- Supports one side of a robot's elbow pivot, ends the forearm's swing and holds its two limit switches.
- Datum: pivot axis; x back along the lower link, z up. Pivot pin 13.94 mm.
- Link tube: 38 mm diameter, axis at z = -32, starting at x = 30. The piece joins its side.
- Room: 19 to 23.3 mm from the tube's middle, sideways.
- The forearm's 8 mm stop pin, at radius 36, travels from 20 to 174 degrees. The drive cuts off at 30 N m.
- Switch screws, M2: (21.4, -5.5) and (30.4, -2.3); (-28.9, -9.5) and (-19.5, -10.5). Each switch must shift 2 mm either way, square to the pin's radius at its stop.
- A cable clip's post has a 5.9 mm spigot at (15, -28).
- Needed: one a year.

All these interfaces lie in one plane beside the tube, so this is a single 4 mm plate of S235, cut by laser and welded on. The 14 mm pivot hole is reamed after welding, in line with the one across the joint.

From the pivot the plate runs down to the tube, which it overlaps for 32 mm. Two edges, set back half the stop pin's diameter from its radius at 20 and 174 degrees, meet the pin squarely.

Four slots, 6 x 4 mm, let the M2 screws move 2 mm each way, so each switch can be set to open before the pin lands. The slots weaken the ear at 174 degrees little, since they lie near the middle of its 17 mm depth. The pin's 30 / 0.036 = 833 N stresses it to about 77 MPa there and 90 MPa at its root, so mild steel is enough. A 6 mm hole locates the clip's post.

The model, in FreeCAD:

```python
"""Elbow lug, drawn flat: X is the brief's x and Y its z; Z runs sideways, away from the tube, from the face that is welded to it."""

import math
import FreeCAD as App
import Part
from FreeCAD import Vector


def sin(degrees):
    return math.sin(math.radians(degrees))


def cos(degrees):
    return math.cos(math.radians(degrees))


def polar(radius, degrees):
    return Vector(radius * cos(degrees), radius * sin(degrees), 0)


STRIKER_D = 3
STOP_PIN_D = 8
STOP_R = {"Shoulder": 30, "Elbow": 36}
SWITCH_OPENS, SWITCH_OVERTRAVEL, SWITCH_REACH = 2, 2, 13  # the striker meets the lever so far from the body's middle, clear of the body
SWITCH_PRESSED = SWITCH_OPENS + SWITCH_OVERTRAVEL
SWITCH_HOLE_Y = -12.5
SWITCH_HOLES = [(-4.75, SWITCH_HOLE_Y), (4.75, SWITCH_HOLE_Y)]
SWITCH_SLOT = (6, 4)
ELBOW_STOPS = (20, 174)
CHEEK_T = 4


def ear(angle, way, radii):
    """The corners of a lug's edge that the stop pin meets, turning that way, at that angle."""
    return [polar(r, angle) + polar(STOP_PIN_D / 2, angle + way * 90) for r in radii]


LUG_CORNER_R = 3
ELBOW_EAR = (15, STOP_R["Elbow"] + 7)
ELBOW_LUG = [*ear(ELBOW_STOPS[0], -1, ELBOW_EAR[::-1]), (8, 15), (-10, 15), *ear(ELBOW_STOPS[1], 1, ELBOW_EAR), (-39, -18), (-10, -20), (14, -40), (62, -42), (62, -22), (42, -17)]
PIVOT_D = 14
LUG_POST_AT = (15, -28)
POST_SPIGOT_D = 6


def rounded(points, radius):
    points = [Vector(*p) for p in points]
    arcs = []
    for i, corner in enumerate(points):
        back = (points[i - 1] - corner).normalize()
        ahead = (points[(i + 1) % len(points)] - corner).normalize()
        half = back.getAngle(ahead) / 2
        reach = radius / math.tan(half)
        middle = corner + (back + ahead).normalize() * (radius / math.sin(half) - radius)
        arcs.append((corner + back * reach, middle, corner + ahead * reach))
    edges = []
    for i, arc in enumerate(arcs):
        edges.append(Part.LineSegment(arcs[i - 1][2], arc[0]).toShape())
        edges.append(Part.Arc(*arc).toShape())
    return Part.Face(Part.Wire(edges))


OVER = App.Placement(Vector(0, 0, 0), App.Rotation(Vector(0, 1, 0), 180))  # turns a switch over, so that its lever points the other way


def switch_place(radius, angle, way, striker_d=STRIKER_D, outward=1):
    """A limit switch whose lever the striker has pressed when this, turning that way, comes to its stop at the angle. Its body lies outside the striker's path, or inside."""
    turn = App.Placement(Vector(0, 0, 0), App.Rotation(Vector(0, 0, 1), angle))
    at = Vector(radius + outward * SWITCH_REACH, way * (striker_d / 2 - SWITCH_PRESSED), 0)
    facing = App.Rotation(Vector(0, 0, 1), 180 if way > 0 else 0)
    return turn * App.Placement(at, facing) * (App.Placement() if way == outward else OVER)


def switch_slots(places, thickness):
    r = SWITCH_SLOT[1] / 2
    along = (SWITCH_SLOT[0] - SWITCH_SLOT[1]) / 2
    slots = []
    for at in places:
        for x, y in SWITCH_HOLES:
            # reaches both ways from the switch's plane, as the switch may be turned over
            a = Vector(x + r, y - along, -thickness)
            b = Vector(x + r, y + along, -thickness)
            c = Vector(x - r, y + along, -thickness)
            d = Vector(x - r, y - along, -thickness)
            wire = Part.Wire([
                Part.LineSegment(a, b).toShape(),
                Part.Arc(b, Vector(x, y + along + r, -thickness), c).toShape(),
                Part.LineSegment(c, d).toShape(),
                Part.Arc(d, Vector(x, y - along - r, -thickness), a).toShape(),
            ])
            slot = Part.Face(wire).extrude(Vector(0, 0, 2 * thickness))
            slots.append(slot.transformed(at.toMatrix()))
    return slots


ELBOW_SWITCHES = [switch_place(STOP_R["Elbow"], angle, way, STOP_PIN_D, -1) for angle, way in zip(ELBOW_STOPS, (-1, 1))]


def pivot_plate(outline, radius, bore, switches=(), thickness=CHEEK_T):
    plate = rounded(outline, radius).extrude(Vector(0, 0, thickness))
    plate = plate.cut(Part.makeCylinder(bore / 2, thickness + 2, Vector(0, 0, -1)))
    for slot in switch_slots(switches, thickness):
        plate = plate.cut(slot)
    return plate


lug = pivot_plate(ELBOW_LUG, LUG_CORNER_R, PIVOT_D, ELBOW_SWITCHES)
lug = lug.cut(Part.makeCylinder(POST_SPIGOT_D / 2, CHEEK_T + 2, Vector(*LUG_POST_AT, -1)))

result = lug
Part.show(result)
```
